A two-wheeled robot car with a rear castor balances almost on its axle, and nods forward when it brakes. Design the piece under its nose that catches it.

Measure ahead from the axle, which is 31.5 mm above the floor on 63 mm wheels. The chassis is 4 mm plywood with its underside 13.5 mm above the floor. Its front edge is 32 mm ahead, and it has a 3.1 mm hole 22 mm ahead. Two motor leads, 1.2 mm thick, cross under the chassis 28.5 mm ahead and must be held up against it.

The nod must end well before 20 degrees, because loose leads touch the floor soon after that. In normal driving the piece must clear 3 mm mat edges and the foot of an 8 degree ramp. It may have to slide with the car's full 4 N on it. Ten a year.

I make it a short runner, 8 mm wide and 7 mm deep, sintered in PA12. It is printed on its side so that the layers run along the runner.

Its underside is 6.5 mm above the floor and begins 35 mm ahead of the axle, so it touches at about 11 degrees. At the ramp's foot the floor has risen (35 - 2.2) x tan 8 = 4.6 mm there, which clears.

The nose has a 2 mm radius and the tail a 4 mm slope, so that it slides over small floor joints both ways. With the nose down, a 3 mm mat edge can still catch it. A lip, 3 mm high, lies against the chassis's front edge. It takes the drag when the skid slides forwards, and stops the piece turning on its single screw. That is a 2.9 tapping screw from above, in a 2.3 mm pilot hole.

A slot 3.4 x 1.6 mm across the top holds the two leads side by side against the plywood.

CAD program (OpenSCAD, mm):

```openscad
// Skid. The axle lies over y = 0, and the car travels toward -y; z = 0 is the chassis's underside.

$fn = 96;
eps = 0.01;

PILOT_D = 2.3;  // for tapping screws of 2.9
LEAD_IN = 0.3;
CHASSIS_W = 72;
CHASSIS_Y = 4;  // the chassis's middle, behind the axle
CHASSIS_NEAR = CHASSIS_Y - CHASSIS_W / 2;
CLEARANCE = 13.5;  // above the floor
SKID_W = 8;
SKID_Y = [-37, -13];
SKID_GAP = 6.5;  // above the floor
SKID_H = CLEARANCE - SKID_GAP;
SKID_NOSE = 2;
SKID_TAIL = 4;
SKID_EDGE = 1;
SKID_LIP = 3;  // lies against the chassis's edge, and keeps the skid straight
SKID_SCREW_Y = -22;
LEAD_WAY_Y = -28.5;
LEAD_WAY = [3.4, 1.6];  // holds the left motor's leads up under the chassis

nose = SKID_Y[0];
tail = SKID_Y[1];

// Side view, y to the right and z up; the tail's slope runs on up to the lip's height
module side() {
    slope_end = tail - SKID_TAIL + SKID_H + SKID_LIP;
    hull() {
        for (z = [SKID_NOSE - SKID_H, SKID_LIP - SKID_NOSE])
            translate([nose + SKID_NOSE, z])
                circle(SKID_NOSE);
        polygon([
            [nose + SKID_NOSE, -SKID_H],
            [tail - SKID_TAIL, -SKID_H],
            [slope_end, SKID_LIP],
            [nose + SKID_NOSE, SKID_LIP]
        ]);
    }
}

// The side view across the skid's width, with its flanks' edges rounded
module runner() {
    rotate([90, 0, 90])
        hull()
            for (a = [0 : 360 / $fn : 90])
                linear_extrude(SKID_W - 2 * SKID_EDGE * (1 - sin(a)), center = true)
                    offset(delta = -SKID_EDGE * (1 - cos(a)))
                        side();
}

module screw_hole() {
    translate([0, 0, -SKID_H - eps])
        cylinder(d = PILOT_D, h = SKID_H + 2 * eps);
    translate([0, 0, -LEAD_IN])
        cylinder(r1 = PILOT_D / 2, r2 = PILOT_D / 2 + LEAD_IN + eps, h = LEAD_IN + eps);
}

difference() {
    runner();

    // room for the chassis, behind the lip
    translate([-SKID_W, CHASSIS_NEAR, 0])
        cube([2 * SKID_W, CHASSIS_W, SKID_LIP + 1]);

    // flat end of the tail
    translate([-SKID_W, tail, -SKID_H - 1])
        cube([2 * SKID_W, CHASSIS_W, SKID_H + SKID_LIP + 2]);

    translate([-SKID_W, LEAD_WAY_Y - LEAD_WAY[0] / 2, -LEAD_WAY[1]])
        cube([2 * SKID_W, LEAD_WAY[0], LEAD_WAY[1] + eps]);

    translate([0, SKID_SCREW_Y, 0])
        screw_hole();
}
```
